In a knock of 40 g a 6 kg battery tries to tip outward, away from the robot's centre. Its foot sits in a tray; this part holds its top. Half the battery's load comes here, about 1.2 kN.

Datum: centre of the battery's top face, y pointing outward.
- Battery: 181 mm in x, 76 mm in y.
- Inboard of it lies a deck plate, its top 4 mm below the battery's top. It has M5 threads at (−25, −46) and (25, −46), with 5 mm spacers standing on them.
- A strap 32 mm wide crosses above in x, 4 mm over the battery. Its rubber pads start 66 mm to each side of the centre.
- Terminals lie in the two inboard corners, from 68 mm out.

The part must come off with hand tools when batteries are changed. Two a year.

Only 4 mm is free under the strap, and the spacers already put the part 1 mm above the battery. That leaves room for sheet: 2.28 mm of 5052-H32, laser-cut and folded once. It ends 0.7 mm below the strap.

The plate reaches across the battery and turns down into a 20 mm lip, 0.6 mm clear of the outer face. The battery's top is then caught between lip and deck.

Width is what makes thin sheet strong enough. At 100 mm it fits between the strap's pads and stays clear of the terminals. With 1.2 kN acting 10 mm down the lip, the bend sees 12 N m on a section modulus of 87 mm³, or 138 MPa, against a yield of about 190. The inside bend radius of 2.3 mm equals the thickness, which this alloy folds without cracking. Two 5.5 mm holes take the M5 screws.

CAD program (CadQuery, mm):

```python
"""Battery hook. x and y are the brief's; z = 0 is the plate's underside, 1 mm above the battery's top."""

import cadquery as cq

CLEAR = {3: 3.4, 4: 4.5, 5: 5.5, 6: 6.6, 8: 9, 10: 11, 12: 13.5}  # ISO 273 medium
BATTERY = (181, 76, 167)
HOOK_T, HOOK_BEND, HOOK_W, HOOK_LIP, HOOK_PLAY = 2.28, 2.3, 100, 20, 0.6
HOOK_FROM = -53
HOOK_HOLES = [(-25, -46), (25, -46)]
HOOK_REACH = BATTERY[1] / 2 + HOOK_PLAY

section = (
    cq.Workplane("YZ")
    .moveTo(HOOK_FROM, 0)
    .lineTo(HOOK_REACH - HOOK_BEND, 0)
    .tangentArcPoint((HOOK_REACH, -HOOK_BEND), relative=False)
    .lineTo(HOOK_REACH, -HOOK_LIP)
    .lineTo(HOOK_REACH + HOOK_T, -HOOK_LIP)
    .lineTo(HOOK_REACH + HOOK_T, -HOOK_BEND)
    .tangentArcPoint((HOOK_REACH - HOOK_BEND, HOOK_T), relative=False)
    .lineTo(HOOK_FROM, HOOK_T)
    .close()
)
hook = (
    section.extrude(HOOK_W / 2, both=True)
    .copyWorkplane(cq.Workplane("XY", origin=(0, 0, HOOK_T)))
    .pushPoints(HOOK_HOLES)
    .hole(CLEAR[5])
)

result = hook
```
